The cup frame of a glass lifter turns on this shaft. Distances run rearward from the seat at the bottom of a recess in the frame's hub.

- Hub: bored 40 mm from 0 to 83 mm. The recess before it is 54 mm across and 20 mm deep, and nothing may stand out of it.
- Two 32008 taper roller bearings, 40 mm bore and 19 mm wide, from 83 to 102 mm and from 145 to 164 mm. Their inner rings must slide on for adjustment.
- A cap bears on the rear ring. A 1 mm shim pack between cap and shaft sets the play, and an M12 x 25 bolt holds both.
- The shaft must be held still from the front while that bolt is tightened.
- A 400 kg pane hangs 270 mm ahead of the hub's rear face.
- 150 a year.

Bending peaks where the shaft leaves the hub: 3.92 kN x 270 mm = 1.06 kNm, and 1.06 kNm / 6,283 mm³ = 169 MPa in a 40 mm shank. 42CrMo4 carries that with a wide margin for jolts. It can also be induction hardened, so sliding bearing rings don't mark it.

The shank is ground to 39.98 mm and masked while the rest is zinc plated, since plating would use up the 0.02 mm on which the rings slide. It is 163 mm long, ending 1 mm inside the rear bearing's face. The shims fill that millimetre, so the bolt tightens against the shaft and not through the rollers.

A 50 mm head, 10 mm thick, pulls on the hub's seat and stays inside the recess. A round groove under it gives the grinding wheel its run-out. Two 5 mm holes in the head take a pin spanner. The rear end is tapped M12, 22 mm deep.

The model, in CadQuery:

```python
"""Spindle. The hub's seat is z = 0; the shank runs rearward toward -z, and the head lies toward +z."""

from math import radians, tan
import cadquery as cq

SEAT = 0.02
PITCH = {3: 0.5, 4: 0.7, 5: 0.8, 6: 1, 8: 1.25, 10: 1.5, 12: 1.75, 16: 2, 20: 2.5}
CAP = {20: (34, 6, 6), 25: (34, 6, 6), 30: (42, 7, 8), 40: (52, 8, 12)}  # by pin: cap across, thick, screw
PIN_TAP = 22
RELIEF = 0.75
LARGE_BEARING = (40, 68, 19, 14.5)
SHIM = (25, 35, 1)
SPANNER_D = 5
CONE_PROUD = 2
DISC_T = 15
DISC_Y = -375
DISC_GAP = 18
SPINDLE_HOUSING_L = 77
SEAT_T = 12
FRONT_DISC_Y = DISC_Y - DISC_T - DISC_GAP
BAR_TUBE = (50, 4)
BAR_Y = FRONT_DISC_Y - DISC_T - SEAT_T - BAR_TUBE[0] / 2
HUB_FRONT, HUB_RECESS = BAR_Y - 35, 20


def blind_hole(d, z, depth):
    """Drilled from a face at z; depth has the sign of its way."""
    tip = z + depth + 0.3 * d * depth / abs(depth)
    return (
        cq.Workplane("XZ")
        .polyline([(0, tip), (d / 2, z + depth), (d / 2, z), (0, z)])
        .close()
        .revolve(360, (0, 0), (0, 1))
    )


def tapped_end(m, z, depth):
    """A blind tapped hole in an end face at z; depth has the sign of its way."""
    core, way = round(m - PITCH[m] + 0.01, 1), depth / abs(depth)
    drilled = z + depth + way * 3 * PITCH[m]
    return (
        cq.Workplane("XZ")
        .polyline([
            (0, z),
            (m / 2, z),
            (m / 2, z + depth),
            (core / 2, z + depth),
            (core / 2, drilled),
            (0, drilled + way * core / 2 / tan(radians(70))),
        ])
        .close()
        .revolve(360, (0, 0), (0, 1))
    )


SPINDLE_END = DISC_Y - DISC_T + SPINDLE_HOUSING_L + CONE_PROUD

d, length = LARGE_BEARING[0], SPINDLE_END - HUB_FRONT - HUB_RECESS - SHIM[2]
r = (d - SEAT) / 2

body = (
    cq.Workplane("XZ")
    .moveTo(0, -length)
    .lineTo(r - 1, -length)
    .lineTo(r, -length + 1)
    .lineTo(r, -2 * RELIEF)
    # the run-out for the grinding wheel under a head that bears on z = 0
    .threePointArc((r - RELIEF, -RELIEF), (r, 0))
    .lineTo(25, 0)
    .lineTo(25, 10 - 2)
    .lineTo(25 - 2, 10)
    .lineTo(0, 10)
    .close()
    .revolve(360, (0, 0), (0, 1))
)

# a pin spanner holds it while its bolt is tightened
spanner_hole = blind_hole(SPANNER_D, 10, -6)

result = (
    body
    .cut(spanner_hole.translate((15, 0, 0)))
    .cut(spanner_hole.translate((-15, 0, 0)))
    .cut(tapped_end(CAP[d][2], -length, PIN_TAP))
)
```
